This cap closes the rod end of an air cylinder that is also the beam of a lifting link. Make 120 a year.

Datum: the tube's end face, on the cylinder axis.
- Tube: bore 100, outside 110. A 5 mm dowel 54 below the axis clocks it.
- Four M10 tie bolts on an 89 square, heads on this cap.
- Rod: 25 mm, in a bronze bush 32 × 30. A stop ring, 54 × 72 × 3, faces the piston.
- Two cheeks, 8 thick and 74 high, inner faces 98 apart. Each has two 12 mm dowels at ±27 and two M8 screws at ±10 from the axis, all 22 behind the datum.
- A cover's roof lies 69.5 above the axis, fixed with one M4 screw in the middle, and a channel's floor 73.5 below, fixed with two at ±16 from the middle. All three are 18 behind the datum.
- Moving bars pass 58 to each side.
- Air lines and cables up to 8 mm cross over the cap, centred 58.5 above the axis and 15.5 to 32.5 off centre.

The rod side breathes through G1/8. Each cheek brings up to 0.8 kN m in its plane; the cylinder pulls with 5.5 kN.

The cheeks' moment settles this piece. On dowels 54 mm apart, 0.8 kN m makes 14.8 kN each, and a quarter of the cylinder's pull adds 1.4 kN. Over 12 × 16 mm of hole that is 84 MPa, which 6061-T6 takes. I mill the cap from a block: spigot, groove and bush seat in one set-up, so that rod and tube share an axis.

The body is 36 mm thick and 114 mm wide, 1 mm inside the bars on each side. Pockets 8 mm deep sink the cheeks flush, and the dowel holes run 17 mm further in. The spigot is 8 mm long with an O-ring groove, and a recess 1.5 mm deep holds the stop ring.

On top, a boss 22 mm wide reaches the cover's roof, with a notch on each side for the lines. Below, a 52 mm foot meets the channel. The breather's passage opens inside the stop ring, 22 mm below the axis.

CAD program (CadQuery, mm):

```python
"""Lower rod cap."""

from math import radians, tan
import cadquery as cq

PITCH = {4: 0.7, 8: 1.25}
CLEAR = {10: 11}
G18, G18_PITCH = 9.728, 0.907  # ISO 228 G1/8
LEAD = 0.5  # lead-in chamfer
SLIP = 0.04  # slip fit, taken off the shaft
DOWEL_FIT = 0.03
SHEET = 1.5
CLOCK_D = 5
CLOCK_IN = 8
SEAL_WIDTH = 4
SEAL_DEPTH = 2.5
BORE, HALF, TIES, TIE, SPIGOT = 100, 57, 89, 10, 8
NOTCH, TOP, FLOOR = (36, 7), 27, -119
TONGUE, DOWEL, TONGUE_SCREWS = 74, (12, 24, 27), (-10, 10)
DROP = 44
PLATE = 8
POCKET = 28
POCKET_R = 6.5
POCKET_PLAY = 0.3
CHEEK = HALF - PLATE  # inner face of the cheeks
CAP_T = 36
CAP_BOSS = 11
CAP_FOOT = 26
TUBE_KEY = 4  # from the bore to the dowel that clocks each cap to the tube
ROD_D = 25
ROD_BUSH = (32, 30)
PAD, PAD_SINK, VENT_R = (54, 72), 1.5, 22
FLOOR_Y = 16
SIDES = (1, -1)


def turned(at, along, profile):
    """A cutter turned from corners (radius, depth), entering at a point."""
    cutter = cq.Workplane("XZ").polyline(profile).close().revolve(360, (0, 0, 0), (0, 1, 0))
    place = cq.Location(cq.Plane(origin=at, normal=along))
    return cq.Workplane(obj=cutter.val().moved(place))


def drilled(at, along, d, depth):
    return turned(at, along, [(0, 0), (d / 2, 0), (d / 2, depth), (0, depth)])


def tapped(at, along, d, depth, pitch):
    r = round((d - pitch) * 20) / 40
    full = depth + round(2.5 * pitch + 0.4)
    return turned(at, along, [(0, 0), (d / 2, 0), (d / 2, depth), (r, depth), (r, full), (0, full + r / tan(radians(59)))])


def reamed(at, along, d, depth):
    r = (round(d) - 0.25) / 2
    full = depth + 0.5
    return turned(at, along, [(0, 0), (d / 2 + LEAD, 0), (d / 2, LEAD), (d / 2, depth), (r, depth), (r, full),
                              (0, full + r / tan(radians(59)))])


def bored(at, along, d, depth):
    """A milled or bored seat with a flat floor."""
    return turned(at, along, [(0, 0), (d / 2 + LEAD, 0), (d / 2, LEAD), (d / 2, depth), (0, depth)])


def round_corners(body, corners, r):
    """Rounds the long edges of the cap at corners (y, z)."""
    edges = [body.edges(cq.selectors.NearestToPointSelector((-CAP_T / 2, y, z))).val() for y, z in corners]
    return body.newObject(edges).fillet(r)


top, bottom = TOP - SHEET + DROP, FLOOR + SHEET + DROP
wide, low = NOTCH[0], NOTCH[1] + DROP

# Cap outline, from its right half, bottom to top
half = [(CAP_FOOT, bottom), (CAP_FOOT, -HALF), (HALF, -HALF), (HALF, HALF),
        (wide + 0.5, HALF), (wide - 3, low), (CAP_BOSS, low), (CAP_BOSS, top)]
cap = cq.Workplane("YZ").polyline(half + [(-y, z) for y, z in reversed(half)]).close().extrude(-CAP_T)
cap = round_corners(cap, [(s * y, z) for s in SIDES for y, z in ((CAP_FOOT, -HALF), (wide - 3, low), (CAP_BOSS, low))], 5.5)
cap = round_corners(cap, [(i * HALF, j * HALF) for i in SIDES for j in SIDES], 4)

# Spigot with its seal groove and sunk pad
r, groove, middle = BORE / 2 - SLIP, BORE / 2 - SEAL_DEPTH, SPIGOT / 2
spigot = (
    cq.Workplane("XY")
    .polyline([
        (0, 0), (0, r),
        (middle - SEAL_WIDTH / 2, r), (middle - SEAL_WIDTH / 2, groove),
        (middle + SEAL_WIDTH / 2, groove), (middle + SEAL_WIDTH / 2, r),
        (SPIGOT - LEAD, r), (SPIGOT, r - LEAD),
        (SPIGOT, PAD[1] / 2), (SPIGOT - PAD_SINK, PAD[1] / 2),
        (SPIGOT - PAD_SINK, PAD[0] / 2), (SPIGOT, PAD[0] / 2), (SPIGOT, 0),
    ])
    .close()
    .revolve(360, (0, 0, 0), (1, 0, 0))
)
cap = cap.union(spigot)

# Pockets in the cap's sides, open toward its outer face
pocket = (
    cq.Workplane("XY")
    .box(POCKET + 10, PLATE, TONGUE + 2 * POCKET_PLAY, centered=(False, True, True))
    .edges("|Y and >X")
    .fillet(POCKET_R)
)
for side in SIDES:
    cap = cap.cut(pocket.translate((-CAP_T - 10, side * (CHEEK + PLATE / 2), 0)))

holes = []

# Side holes
d, length, pitch = DOWEL
for side in SIDES:
    x, y = POCKET / 2 - CAP_T, side * CHEEK
    holes += [tapped((x, y, z), (0, -side, 0), 8, 14, PITCH[8]) for z in TONGUE_SCREWS]
    holes += [reamed((x, y, k * pitch), (0, -side, 0), d + SLIP / 2, length - PLATE + 1) for k in SIDES]

# Axial holes
length = CAP_T + SPIGOT
holes += [drilled((0, i * TIES / 2, j * TIES / 2), (-1, 0, 0), CLEAR[TIE], CAP_T) for i in SIDES for j in SIDES]
holes += [
    bored((SPIGOT, 0, 0), (-1, 0, 0), *ROD_BUSH),
    bored((-CAP_T, 0, 0), (1, 0, 0), ROD_D + 2, length - ROD_BUSH[1] + 1),
    drilled((SPIGOT, 0, -VENT_R), (-1, 0, 0), 8, length - 9),
    tapped((-CAP_T, 0, -VENT_R), (1, 0, 0), G18, 8, G18_PITCH),
    # A clocking dowel is pressed into it.
    reamed((0, 0, -BORE / 2 - TUBE_KEY), (-1, 0, 0), CLOCK_D - DOWEL_FIT, CLOCK_IN),
]

# Cover holes
holes.append(tapped((-CAP_T / 2, 0, top), (0, 0, -1), 4, 8, PITCH[4]))
holes += [tapped((-CAP_T / 2, side * FLOOR_Y, bottom), (0, 0, 1), 4, 8, PITCH[4]) for side in SIDES]

for hole in holes:
    cap = cap.cut(hole)

result = cap
```
